Between a strain wave gear and its motor we need a part that holds the motor shaft's front bearing and keeps grease in the gear. Measure from the gear's brim face, positive toward the motor.

- Gear brim: 110 mm across, bore 89, with a 91 × 1.5 mm O-ring in its face that seals on the plate. The shaft must run true to it within hundredths.
- Motor carrier: face at +7, bore 84.91, two M2.5 threads on a 102 mm circle at 90° and 270°.
- Twelve M4 screws on 102 mm, every 30° from 15°, clamp the whole stack; a 3 mm dowel at 0° clocks it.
- Bearing: 42 mm outside, from +2 to +9. A ring with three M3 threads on 50 mm, at 0, 120 and 240°, clamps it from the motor side.
- Shaft seal: 37 × 4 mm, from −3.2 to +0.8. A stop ring, 33.3 across, turns between seal and bearing.

The shaft turns at 2,525 rpm with 160 N of thrust either way. 204 N m pass from brim to carrier. Make 1,500 a year.

Everything that matters here is round and must share one axis, so the plate is turned from 6061-T6 and then drilled.

A pilot 88.99 mm across and 1.2 high enters the gear's brim, and one of 84.90 enters the carrier. Each has 0.01 mm of play, which centres the shaft in the gear. The 7 mm disc between them fills the gap in the stack.

The bearing sits in a 42 mm bore, 6.85 deep, which runs into a 58 mm boss standing 1.85 mm above the carrier side. A bore of the full 7 wouldn't clamp every bearing: its width may be 0.12 mm under 7, and then the ring lands on the boss and the bearing shifts under thrust. At 6.85 the bearing stands 0.03 to 0.15 proud, so the depth is held to ±0.02. A 1.2 mm web separates it from the seal; its 35 mm bore clears the stop ring. On the gear side a 43 mm hub surrounds the seal. The three M3 holes lead from the gear to the motor, and nothing in the plate closes them, so their screws go in with anaerobic sealant under the heads. Sealing the ring's threads alone wouldn't do, as grease could creep out between ring and boss.

Friction carries the gear's torque: 204 / (12 × 0.051 × 0.15) = 2.2 kN of preload in each M4. The dowel is pressed into a 2.98 mm hole. The two M2.5 heads sink 4 mm, so that the brim lies flat over them.

The part in CadQuery (millimetres):

```python
"""Large front plate. The gear's brim face lies at z = -32, and +z points toward the motor."""

import cadquery as cq

CLOSE = 0.01  # play of the pilots that centre a wave generator in its gear, and of dowels
DRIVEN = 0.02  # interference of a dowel
BREAK = 0.3  # broken edge
CLEAR = {2.5: 2.9, 3: 3.4, 4: 4.5}
COUNTERBORE = {2.5: 5, 3: 6.5}

nose = 66  # housing's end at the output
screw, gear_screws = 4, 12
gear_d, gear_pcd, brim = 110, 102, 3  # strain wave unit
spline_w = 10
race_w = 20  # crossed roller bearing
rear_oring = 91
bearing_d, bearing_w, web_bore = 42, 7, 35
seal_d, seal_w = 37, 4  # lip seals
plate_h, boss_d, boss, seal_hub = 7, 58, 2, 43  # front plate
retainer_pcd, retainer_screw = 50, 3
cartridge_screw, cartridge_sink, dowel_d = 2.5, 4, 3  # they close and clock the motor cartridge
stator_d = 85
play = 0.08  # of the turned spigots in ports and housings
shrink = 0.09  # interference of the stator, which lasts at 80 C
GEAR_PILOT = 1.2
PROUD = 0.15  # of a full-width bearing above the boss, so that the ring also clamps one 0.12 narrower

# levels along the axis
race_z = -nose + spline_w
brim_z = race_z + race_w + 1
plate_z = brim_z + brim
carrier_z = plate_z + plate_h
retainer_z = carrier_z + boss
front_bearing_z = retainer_z - bearing_w
seal_z = front_bearing_z - 1.2 - seal_w
brim_bore = rear_oring - 2


def chamfered(corners):
    """An outline from corners (r, z), or (r, z, chamfer)."""
    points = []
    for k, corner in enumerate(corners):
        here = cq.Vector(*corner[:2])
        if len(corner) == 2:
            points.append(here)
        else:
            for other in (corners[k - 1], corners[(k + 1) % len(corners)]):
                points.append(here + (cq.Vector(*other[:2]) - here).normalized() * corner[2])
    return [(p.x, p.y) for p in points]


# Both pilots and the bearing's seat run true to each other: one enters the flexspline's brim, the other the carrier.
rim, pilot, seal_floor = (gear_d - play) / 2, (stator_d - shrink - CLOSE) / 2, seal_z + seal_w
gear_pilot, gear_z = (brim_bore - CLOSE) / 2, plate_z - GEAR_PILOT
front_plate_corners = [
    (seal_d / 2, seal_z, BREAK),
    (seal_hub / 2, seal_z, BREAK),
    (seal_hub / 2, gear_z),
    (gear_pilot, gear_z, BREAK),
    (gear_pilot, plate_z),
    (rim, plate_z, BREAK),
    (rim, carrier_z, BREAK),
    (pilot, carrier_z),
    (pilot, carrier_z + 1.5, BREAK),
    (boss_d / 2, carrier_z + 1.5),
    (boss_d / 2, retainer_z - PROUD),
    (bearing_d / 2, retainer_z - PROUD, BREAK),
    (bearing_d / 2, front_bearing_z),
    (web_bore / 2, front_bearing_z),
    (web_bore / 2, seal_floor),
    (seal_d / 2, seal_floor),
]

# the faces toward the gear, from which all holes are drilled
rim_face = cq.Workplane(cq.Plane(origin=(0, 0, plate_z), xDir=(1, 0, 0), normal=(0, 0, -1)))
pilot_face = cq.Workplane(cq.Plane(origin=(0, 0, gear_z), xDir=(1, 0, 0), normal=(0, 0, -1)))

plate = (
    cq.Workplane("XZ")
    .polyline(chamfered(front_plate_corners))
    .close()
    .revolve(360, (0, 0, 0), (0, 1, 0))
)

plate = (
    plate.copyWorkplane(rim_face)
    .polarArray(gear_pcd / 2, 180 / gear_screws, 360, gear_screws)
    .hole(CLEAR[screw])
)

# sealant under these heads keeps the grease in
plate = (
    plate.copyWorkplane(pilot_face)
    .polarArray(retainer_pcd / 2, 0, 360, 3)
    .cboreHole(CLEAR[retainer_screw], COUNTERBORE[retainer_screw], GEAR_PILOT)
)

plate = (
    plate.copyWorkplane(rim_face)
    .polarArray(gear_pcd / 2, 90, 360, 2)
    .cboreHole(CLEAR[cartridge_screw], COUNTERBORE[cartridge_screw], cartridge_sink)
)

# One dowel clocks gear, front plate, carrier and housing.
plate = (
    plate.copyWorkplane(rim_face)
    .pushPoints([(gear_pcd / 2, 0)])
    .hole(dowel_d - DRIVEN)
)

result = plate
```
